A swinging arm on a therapy chair is locked by hand at set angles. This fixed plate receives the arm's spring pin. The datum is the pivot axis; angles are from the line straight outward from the chair.

- Pivot: 25 mm round, with two flats 18 mm apart, parallel to the outward line. The plate sits on a ledge and is clamped from above by a 24 mm washer.
- Spring pin: 6 mm, pointing at the axis. Its tip reaches 59.5 mm from the axis when locked and withdraws 6 mm. It lies 5 mm above the ledge.
- The pin's block is 20 mm wide, starts 65.5 mm from the axis and spans from 6 mm below to 16 mm above the ledge.
- Lock every 8° from 100° rearward to 20° forward, with firm stops at both ends.
- Holding torque: 60 N m.
- The chair's other side is a mirror image. 200 a year.

A radial pin calls for holes in the rim, so the plate must be thicker than the pin: 10 mm steel leaves 1.8 mm above and below a 6.4 mm hole. The outline is laser-cut and the 16 holes are drilled in an indexing jig; zinc protects it.

The rim lies at 65 mm, 0.5 mm inside the block. At the holes' full-diameter depth of 7 mm, an 8° step still leaves 1.7 mm between neighbours. At about 62 mm radius, 60 N m puts 970 N on the pin. Over 5.5 mm of engagement that is 970 / (6 × 5.5) = 29 MPa.

Two ears reach out to 76 mm and catch the block's sides just past the end positions, with a gap of 0.3 mm when the pin is in an end hole. Without the gap, they would touch the block just as the end holes line up with the pin. That would leave only the holes' 0.2 mm of play to each side for errors of cutting and coating, and the pin might fail to enter there. With the gap, an ear may lie 0.5 mm too near. When the arm is pushed hard against an ear, the pin stands about 0.27 mm past the hole's middle, so the arm may have to be eased back by 0.1 mm before the pin drops in. The flat-sided centre hole keeps the plate from turning. A curved slot, 20 mm wide, opens the middle.

All holes lie at mid-thickness, so the same plate, turned over, serves the other side.

The part in build123d (millimetres):

```python
"""Index plate. z = 0 is its mid-thickness, 5 mm above the ledge; x runs outward from the pivot axis and y forward."""

import math
from build123d import *

PLANE_RANGE, PLANE_STEP = (-10, 110), 8
PIN_D = 25
PIN_FLATS = 18
INDEX_T = 10
INDEX_R = 65
INDEX_HOLE = 6.4
INDEX_DEEP = 7
BLOCK_W = 20
STOP_GAP = 0.3  # from block to ear with the pin in an end hole, so that the pin lines up before the block is stopped
LOW = (Align.CENTER, Align.CENTER, Align.MIN)


def polar(r, angle):
    return r * math.cos(math.radians(angle)), r * math.sin(math.radians(angle))


def at(origin, z=(0, 0, 1), x=None):
    """A place, by where the piece's origin, z axis and x axis lie."""
    return Plane(origin, x_dir=x, z_dir=z).location


INDEX_ANGLES = [plane - 90 for plane in range(PLANE_RANGE[0], PLANE_RANGE[1] + 1, PLANE_STEP)]


def index_outline():
    first, last, side = INDEX_ANGLES[0], INDEX_ANGLES[-1], BLOCK_W / 2 + STOP_GAP
    with BuildSketch() as outline:
        Circle(INDEX_R)
        Polygon((0, 0), *[polar(100, first - 19 + k * (last - first + 38) / 4) for k in range(5)], align=None, mode=Mode.INTERSECT)
        for angle, s in ((first, -1), (last, 1)):  # ears that stop the plunger's block
            with Locations(Rot(0, 0, angle) * Pos(38, s * (side + 7))):
                RectangleRounded(76, 14, 3)
        Circle(32)
        with BuildLine():
            path = CenterArc((0, 0), 38, first + 16, last - first - 32)
        SlotArc(path, 20, mode=Mode.SUBTRACT)
        with BuildSketch(mode=Mode.SUBTRACT):
            Circle(PIN_D / 2 + 0.1)
            Rectangle(PIN_D + 2, PIN_FLATS + 0.2, mode=Mode.INTERSECT)
    return outline.sketch


with BuildPart() as plate:
    extrude(index_outline(), INDEX_T / 2, both=True)
    with Locations(*[at((*polar(INDEX_R - INDEX_DEEP, a), 0), (*polar(1, a), 0)) for a in INDEX_ANGLES]):
        Cylinder(INDEX_HOLE / 2, INDEX_DEEP + 1, align=LOW, mode=Mode.SUBTRACT)

result = plate.part
```
